We need the lid of a racing quadcopter's electronics cage, 500 a year. Measure from the craft's centre, x left, y toward the tail, in mm.

It lies on four posts with M3 threads at (±25, −29) and (±25.5, 29). Two upright camera plates, 2 thick, end in tabs 14.8 long at x = ±15, centred on y = −30.7; the lid steadies them. Between them a lens 17.5 across tilts up through the lid's level, from y = −34 forward.

Underneath hang the radios, about 15 g in all:
- a transmitter over x −25 to 2, y −8 to 17, with an ear out to x = −30.5 over y 2.5 to 17, and a 2.5 wide cable tie at y = −3;
- its antenna stem, 3.8 thick, along x = 9, tied at y = 19.3 and 27.5;
- a taped receiver over x 12.5 to 24.5, y −1.5 to 17, whose thin aerial comes up near (0, 46).

It flies outdoors and lands upside down now and then.

The radios weigh almost nothing, so the lid mainly ties the posts and camera plates together. I rout it from 2 mm 7075-T6, 60 mm wide and 95.5 mm long, and anodise it.

A notch 20 mm wide is open to the front and runs back to y = −26.5. It gives the lens 1.25 mm on each side. The tab slots beside it are 2.2 × 15 mm with relieved ends, so the camera plates' square tabs seat fully.

The cut-outs double as tie points. The transmitter's tie runs from a notch in the right edge to a slot at x = 4.1. The antenna's two ties pass through the large window and a slot at x = 19.6. Enough plate is left above the receiver for its tape. An 8 mm hole at y = 46 lets the aerial through. Inside corners are at least 1.1 mm in radius, which suits a 2 mm cutter. Further slots and two 30.5 mm squares of 3 mm holes are spare.

CAD program (CadQuery, mm):

```python
"""Top plate."""

import cadquery as cq

PLATE_T = 2
M3_CLEAR, M2_CLEAR = 3.2, 2.2
POSTS = [(25, -29), (-25, -29), (-25.5, 29), (25.5, 29)]
STACK_PITCH = 30.5
TOP_SIDE = [(20, -42), (28.7, -29.5), (30, -21), (30, 41.5), (18, 53.5)]
TOP_CORNER_R, NOTCH_R, CUT_R = 3, 4.5, 1.1
LENS_NOTCH = (-10, 10, -50, -26.5)
EDGE_NOTCHES = [(28, 35, -15, 18), (-35, -25, -13, 8.5), (-35, -25, 18.7, 26)]
BIG_WINDOW, LABEL_WINDOW = (-19, -2, 14.3, 35), (-21, -2.7, -10, 5)
SMALL_WINDOWS = [(12.5, 24.3, -3, 4), (13, 24, -15.3, -9.5)]
SLOT_W = 2.2
VTX_SLOT, STEM_SLOT = (4.1, -13, 4.1, 8.7), (19.6, 14, 19.6, 36.3)  # slots from end to end: x0, y0, x1, y1
SPARE_SLOTS = [(9.2, 0, 9.2, 18), (-23, 8.3, -18, 8.3), (-11, 8.3, 0.7, 8.3), (-23, -21.7, -18, -21.7), (-11, -21.7, 11, -21.7)]
AERIAL_HOLE_Y, AERIAL_HOLE_D, AERIAL_SCREW_X = 46, 8, 6.2
SPARE_D, SPARE_SQUARES = 3, [(0, 25.25), (-12.25, -0.75)]  # middles of two spare 30.5 squares
SPARE_HOLES = [(10, -6), (10, 24.5), (4, 25), (26.7, 23)]
CORNER_HOLE_X, CORNER_HOLE_Y, CORNER_HOLE_D = 25, 37, 3.5
CHEEK_X = 15
CHEEK_Y = -30.7
TAB_L = 14.8
TAB_PLAY = 0.2
BONE_L = 4.4
STACK_HOLES = [(sx * STACK_PITCH / 2, sy * STACK_PITCH / 2) for sx in (1, -1) for sy in (1, -1)]


def patch(sides, radius):
    """A block over the rectangle x0, x1, y0, y1 with round corners."""
    x0, x1, y0, y1 = sides
    return (
        cq.Workplane("XY")
        .box(x1 - x0, y1 - y0, PLATE_T, centered=False)
        .edges("|Z")
        .fillet(radius)
        .translate((x0, y0, 0))
    )


def cut_tab_slots(body):
    """Cut the two slots for the camera plates' tabs, with a relief across each end."""
    length = TAB_L + TAB_PLAY - SLOT_W
    return (
        body.pushPoints([(CHEEK_X, CHEEK_Y), (-CHEEK_X, CHEEK_Y)])
        .rect(PLATE_T + TAB_PLAY, length)
        .cutBlind(PLATE_T)
        .pushPoints([(x, CHEEK_Y + s * length / 2) for x in (CHEEK_X, -CHEEK_X) for s in (1, -1)])
        .slot2D(BONE_L, SLOT_W)
        .cutBlind(PLATE_T)
    )


bottom_y = TOP_SIDE[0][1]
plate = (
    cq.Workplane("XY")
    .polyline(TOP_SIDE + [(-x, y) for x, y in reversed(TOP_SIDE)])
    .close()
    .extrude(PLATE_T)
    .edges("|Z")
    .fillet(TOP_CORNER_R)
    .cut(patch(LENS_NOTCH, NOTCH_R))
    .edges("|Z")
    .edges(cq.selectors.BoxSelector((-CHEEK_X, bottom_y - 1, 0), (CHEEK_X, bottom_y + 1, PLATE_T)))
    .fillet(TOP_CORNER_R)
)

for cut in (*EDGE_NOTCHES, BIG_WINDOW, LABEL_WINDOW, *SMALL_WINDOWS):
    plate = plate.cut(patch(cut, CUT_R))

for x0, y0, x1, y1 in (VTX_SLOT, STEM_SLOT, *SPARE_SLOTS):
    plate = (
        plate.pushPoints([((x0 + x1) / 2, (y0 + y1) / 2)])
        .slot2D(x1 - x0 + y1 - y0, SLOT_W, 90 if x0 == x1 else 0)
        .cutBlind(PLATE_T)
    )

plate = cut_tab_slots(plate)

for points, diameter in (
    (POSTS, M3_CLEAR),
    (SPARE_HOLES + [(cx + x, cy + y) for cx, cy in SPARE_SQUARES for x, y in STACK_HOLES], SPARE_D),
    ([(CORNER_HOLE_X, CORNER_HOLE_Y), (-CORNER_HOLE_X, CORNER_HOLE_Y)], CORNER_HOLE_D),
    ([(0, AERIAL_HOLE_Y)], AERIAL_HOLE_D),
    ([(-AERIAL_SCREW_X, AERIAL_HOLE_Y), (AERIAL_SCREW_X, AERIAL_HOLE_Y)], M2_CLEAR),
):
    plate = plate.pushPoints(points).circle(diameter / 2).cutBlind(PLATE_T)

result = plate
```
